Design the conductor that earths the roof of a high-voltage housing to its floor; 600 are needed a year. It joins two bare stainless bosses, Ø40 and tapped M12. Take the middle of the lower boss's face as datum: that face looks up, and the upper boss's face looks down at it from 1306 mm straight above.

Live metal at 38 kV stands 289 mm in front of the datum and 170 mm to one side, about 700 to 780 mm up, and must stay at least 320 mm from the conductor. Behind, bolt ends reach to 124 mm from the datum. The fault current is 25 kA for 3 s, normally shared with a second conductor. The air inside can be damp.

Two faces that look at each other, one above the other, call for a C: a foot on each boss and an upright beside them. The side matters. With the upright in front, it would come within about 230 mm of live metal. Behind, with its centre 115 mm from the bolts, it keeps about 430 mm, and its back at 118 mm clears the bolt ends.

The bar is copper, 40 × 6 mm. At 25 kA its 240 mm² carries 104 A/mm²; sharing the fault it goes from 40 °C to about 87 °C in 3 s. Alone it would reach about 285 °C, which melts the tin but not the bar, so that case needs a test.

Standard flat bar is bent the flat way, twice, at 10 mm inside radius. One 13.5 mm hole in each foot takes the M12 bolt. Tin protects the joints against damp.

The model, in OpenSCAD:

```openscad
// Upper bond.

$fn = 96;

CLEAR_12 = 13.5;  // clearance hole for M12
FLOOR_Z = 990;
ROOF_Z = 2350;
DECK_T = 4;
CEILING = ROOF_Z - DECK_T;
BOND_W = 40;
BOND_T = 6;
BOND_R = 10;  // inside of the bends
BOND_END = 22;
BOND_BOSS = [40, 25];
BOND_OUT = 115;
FLOOR_BOSS_H = 46;
BOND_HIGH = FLOOR_Z + DECK_T / 2 + FLOOR_BOSS_H / 2;
BOND_RISE = CEILING - BOND_BOSS[1] - BOND_HIGH;
eps = 0.1;

// Area within the bends, grown by t; it runs on past the open ends.
module within_bends(t = 0) {
    inset = BOND_T + BOND_R;
    offset(r = BOND_R + t)
        translate([-2 * BOND_END, inset])
            square([2 * BOND_END + BOND_OUT + BOND_T / 2 - inset,
                    BOND_RISE - 2 * inset]);
}

// Flat bar, bent the flat way; its profile lies in y and z.
module bend_bond() {
    rotate([90, 0, 90])
        linear_extrude(BOND_W, center = true)
            intersection() {
                difference() {
                    within_bends(BOND_T);
                    within_bends();
                }
                translate([-BOND_END, -eps])
                    square([BOND_END + BOND_OUT + BOND_T, BOND_RISE + 2 * eps]);
            }
}

difference() {
    bend_bond();
    // Holes through both ends
    translate([0, 0, -eps])
        cylinder(d = CLEAR_12, h = BOND_RISE + 2 * eps);
}
```
